Two cables enter a robot's servo motor through this piece, which stays on them when they are unplugged and drawn out. Take the centre of the entry window as 0. The window is a round-ended slot of 46.5 x 20.5 mm in a flat face 70 mm wide that ends 15 mm above centre. A gasket lies round it in a recess of 52 x 26 mm. M4 threads stand 30 mm to either side. Each cable has an M20 x 1.5 gland with a head 24 mm across, and the motor's body begins 14 mm below centre, directly under the glands. Cable pull and hosing act on it, to IP67. Needed: 800 a year.

The glands set the layout. I place them 26 mm apart, which leaves 2 mm between their heads and 6 mm of metal between the threads. Both then lie over the window, so the plugs follow straight through once the two M4 screws are out.

The plate is 6 mm thick, four turns of M20 x 1.5, so each gland holds in the plate itself and needs no nut inside. That thickness also keeps the plate flat on its gasket between two screws 60 mm apart.

It is 70 x 28.5 mm. The lower edge stops 13.5 mm below centre, 0.5 mm clear of the motor's body, and still covers the recess.

A flat outline with round holes suits 5052 sheet cut by laser, with the holes drilled and tapped in a jig. It is tumbled and painted.

CAD program (build123d, mm):

```python
"""Gland cover. Tapped M20 x 1.5 (EN 60423) for the glands of the power and the resolver cable. It stays on the cables, whose plugs pass the window behind it.
The origin lies on the motor's axis, 78 mm below the window's centre. The gland heads bear on the face z = 0, and the face z = 6 lies on the gasket."""

import math
from build123d import *

def polar(r, angle, centre=(0, 0)):
    return (centre[0] + r * math.cos(math.radians(angle)), centre[1] + r * math.sin(math.radians(angle)))


BOX_HALF = 35
BOX_TOP = 93
BOX_R = 7
GLAND_Y = 78
GLAND_T = 6
GLAND_H = 28.5
GLAND_THREAD = 20
GLANDS, GLAND_SCREWS = [[(-x, GLAND_Y), (x, GLAND_Y)] for x in (13, 30)]
CLEAR = {4: 4.5, 5: 5.5, 8: 9, 14: 15}


def outline(points, plane=Plane.XY):
    """A face through corners (x, y), rounded corners (x, y, radius) and arcs (centre, radius, from angle, to angle)."""
    with BuildSketch(plane, mode=Mode.PRIVATE) as flat:
        ends = [(polar(p[1], p[2], p[0]), polar(p[1], p[3], p[0])) if len(p) == 4 else (p[:2], p[:2]) for p in points]
        with BuildLine():
            for p, (start, end), (following, _) in zip(points, ends, ends[1:] + ends[:1]):
                if len(p) == 4:
                    ThreePointArc(start, polar(p[1], (p[2] + p[3]) / 2, p[0]), end)
                if math.dist(end, following) > 1e-6:
                    Line(end, following)
        make_face()
        for p in points:
            if len(p) == 3:
                fillet(flat.vertices().sort_by_distance((p[0], p[1], 0))[0], p[2])
    face = flat.sketch.face()
    return face if face.normal_at().dot(plane.z_dir) > 0 else -face


def symmetric(right):
    """An outline from its right half, which runs upward."""
    return right + [(-x, *rest) for x, *rest in right[::-1]]


with BuildPart() as cover:
    extrude(outline(symmetric([(BOX_HALF, BOX_TOP - GLAND_H, 5), (BOX_HALF, BOX_TOP, BOX_R)])), GLAND_T)
    with Locations(*GLAND_SCREWS):
        Hole(CLEAR[4] / 2)
    with Locations(*GLANDS):
        Hole(GLAND_THREAD / 2)

result = cover.part
```
